This is the fixed, finger-side handle of one-hand pliers that squeeze sealant tubes. Distances are from the hinge axis, back along the grip and down.

- It is welded to a yoke, a 3 mm plate centred on the axis that slopes back and down at 45°. The yoke's grip-side face is free from 10 mm along the slope to its front edge at 36.5 mm. A central notch there is 25 mm wide, and 28.4 mm wide from 31 mm onward.
- The other handle, 22 mm wide, swings down into this one. From 40 mm back its edges come as low as 29 mm.
- A return spring of 1.5 mm wire hooks on at the centreline, 40 mm back and about 39 mm down, and pulls forward with up to 51 N.
- The hand presses with 100 N at 89 mm back, and at times 150 N.
- Outer face no lower than 45 mm; length up to 145 mm.
- Held bare-handed, in damp vans.
- 50,000 a year.

The handle needs a comfortable back, room inside for the other handle and a weldable end. A U-channel in 1.5 mm S355 strip gives all three, and 50,000 a year pays for a progressive die.

The channel is 28 mm wide outside and 25 mm inside, so the 22 mm handle has 1.5 mm a side. The 9.5 mm inside radius rounds the back for the fingers and still leaves about 5 mm under the other handle's edges. The outer face lies 40 mm down, and the handle ends 127.5 mm back.

At the front the web stops and the two walls run on as cheeks. They stand on the yoke's face for about 20 mm, which gives a straight line to weld. A toe on each drops into the wide part of the notch with 0.2 mm a side and locates the joint.

A 2.8 mm eye takes the spring's wire. It is pierced after forming, as are a 5 mm and a 7 mm hole in the web. Edges are tumbled, and powder goes on after welding.

The part in FreeCAD (millimetres):

```python
"""Front handle."""

import math

import FreeCAD as App
import Part
from FreeCAD import Vector

YOKE_ANGLE = 135
YOKE_T = 3
YOKE_FRONT = 36.5
TOE_AT = 31  # from here the notch is wider and takes the cheeks' toes
HANDLE_T = 1.5
FRONT_R = 9.5
FRONT_ROUND = FRONT_R + HANDLE_T
FRONT_W, FRONT_WEB, FRONT_TAIL, FRONT_MOUTH = 28, -40, -127.5, -36.5
WEB_HOLES = [(-109, 5), (-53, 7)]  # place, diameter
EYE_X, EYE_D = -40, 2.8  # a third hole takes the spring's front hook
CHEEK_TOP = 10  # where the cheeks end on the back of the yoke


def turned(x, z, angle):
    """Where the point (x, z) of a piece lies when the piece is turned about Y."""
    c, s = math.cos(math.radians(angle)), math.sin(math.radians(angle))
    return x * c + z * s, z * c - x * s


def on_yoke(x, z):
    """A point of the yoke, as the front handle has it."""
    return turned(x, z, YOKE_ANGLE)


FRONT_WALL = [
    (FRONT_MOUTH, FRONT_WEB + FRONT_ROUND, 0),
    (*on_yoke(YOKE_FRONT, -4.5), 4),
    (*on_yoke(YOKE_FRONT, YOKE_T / 2), 1),  # toe
    (*on_yoke(TOE_AT + 0.8, YOKE_T / 2), 1),
    (*on_yoke(TOE_AT + 0.8, -YOKE_T / 2), 0.5),  # from here the cheek stands on the back of the yoke
    (*on_yoke(CHEEK_TOP, -YOKE_T / 2), 1),
    (*on_yoke(CHEEK_TOP, -4.5), 2),
    (-64, -18.5, 120),
    (FRONT_TAIL, -20.5, 5),
]


def outline(corners, across):
    """An upright face from corners, each rounded by its own radius; across is its horizontal direction."""
    points = [across * u + Vector(0, 0, z) for u, z, _ in corners]
    ends = []  # where each corner begins, its middle and where it ends
    for i, (_, _, radius) in enumerate(corners):
        point = points[i]
        if not radius:
            ends.append((point, point, point))
            continue
        back = (points[i - 1] - point).normalize()
        ahead = (points[(i + 1) % len(points)] - point).normalize()
        half = back.getAngle(ahead) / 2
        setback = radius / math.tan(half)
        middle = point + (back + ahead).normalize() * (radius / math.sin(half) - radius)
        ends.append((point + back * setback, middle, point + ahead * setback))
    edges = []
    for i, (start, middle, end) in enumerate(ends):
        edges.append(Part.LineSegment(ends[i - 1][2], start).toShape())
        if corners[i][2]:
            edges.append(Part.Arc(start, middle, end).toShape())
    return Part.Face(Part.Wire(edges))


def channel(left, right, web, top, t, radius):
    """The section of a U bent from sheet t, with that inside radius; web and top are heights."""
    inner = web + math.copysign(t, top - web)
    return outline([(left, top, 0), (left, web, radius + t), (right, web, radius + t), (right, top, 0),
                    (right - t, top, 0), (right - t, inner, radius), (left + t, inner, radius), (left + t, top, 0)],
                   Vector(0, 1, 0))


handle = channel(-FRONT_W / 2, FRONT_W / 2, FRONT_WEB, 0, HANDLE_T, FRONT_R).extrude(Vector(FRONT_TAIL, 0, 0))
side = outline(
    [(FRONT_TAIL, FRONT_WEB - 1, 0), (FRONT_MOUTH, FRONT_WEB - 1, 0), *FRONT_WALL], Vector(1, 0, 0)
).extrude(Vector(0, 2 * FRONT_W, 0))
side.translate(Vector(0, -FRONT_W, 0))
handle = handle.common(side)
for x, d in (*WEB_HOLES, (EYE_X, EYE_D)):
    handle = handle.cut(Part.makeCylinder(d / 2, 2 * FRONT_ROUND, Vector(x, 0, FRONT_WEB - FRONT_ROUND)))

result = handle
Part.show(result)
```
